A benchtop ultracentrifuge spins its rotor in a vacuum chamber. This part is the chamber's round outer wall, clamped between floor and top plate. Heights are from the floor's seat.

- The seat is a recess 276.4 mm across and 2 mm deep. The top plate lies 142 mm above it.
- Each plate has an O-ring groove, 263 mm inside and 270.8 mm outside diameter, 2.4 mm deep, for 3 mm cord. The wall closes both.
- A loose guard ring, 255 mm outside diameter, stands inside.
- A hand vent valve with an M10 x 1 taper thread, 8 mm long, enters level from the rear at 111 mm.
- Loads: 1 bar from outside, and four tie bolts of about 5 kN each.
- If the rotor bursts (147 kJ), the guard ring takes the fragments first and may be thrown against the wall.
- We need 400 a year.

Vacuum hardly loads this wall: 0.101 × 138 / 10 = 1.4 MPa. The 10 mm thickness comes from other needs. It leaves flat land on both sides of the O-ring grooves, 3.5 mm inside and 2.6 mm outside. It takes the full 8 mm of the vent valve's thread. It also backs up the guard ring in a burst, which has to be tested.

I turn it from thick S355 tube, a steel that stretches a long way before it tears. The outside is 276 mm, so the floor's recess centres it with 0.2 mm to spare all round. The 256 mm bore stays 0.5 mm clear of the guard ring, which can then turn before it loads the wall.

The ends are faced flat, 142 mm apart, and squeeze each 3 mm cord by 0.6 mm. The vent's thread goes straight through; being tapered it wedges tight and needs no flat, but to hold the vacuum it has to go in with a thread sealant fit for vacuum. Electroless nickel keeps off rust.

The part in OpenSCAD (millimetres):

```openscad
// Chamber wall.

$fn = 360;

FLOOR_Z = 141;
FLOOR_T = 15;
SEAT_DEPTH = 2;
TOP_Z = 296;
FLOOR_TOP = FLOOR_Z + FLOOR_T;
SEAT_Z = FLOOR_TOP - SEAT_DEPTH;
WALL_R = [128, 138];
HAND_VENT_Z = 265;
HAND_VENT_D = 10;  // tapped, plain at its major diameter
WALL_H = TOP_Z - SEAT_Z;
eps = 0.01;

module ring(inner, outer, height) {
    difference() {
        cylinder(r = outer, h = height);
        translate([0, 0, -eps])
            cylinder(r = inner, h = height + 2 * eps);
    }
}

difference() {
    ring(WALL_R[0], WALL_R[1], WALL_H);
    translate([0, WALL_R[1] + eps, HAND_VENT_Z - SEAT_Z])
        rotate([90, 0, 0])
            cylinder(d = HAND_VENT_D, h = WALL_R[1] - WALL_R[0] + 1 + eps);
}
```
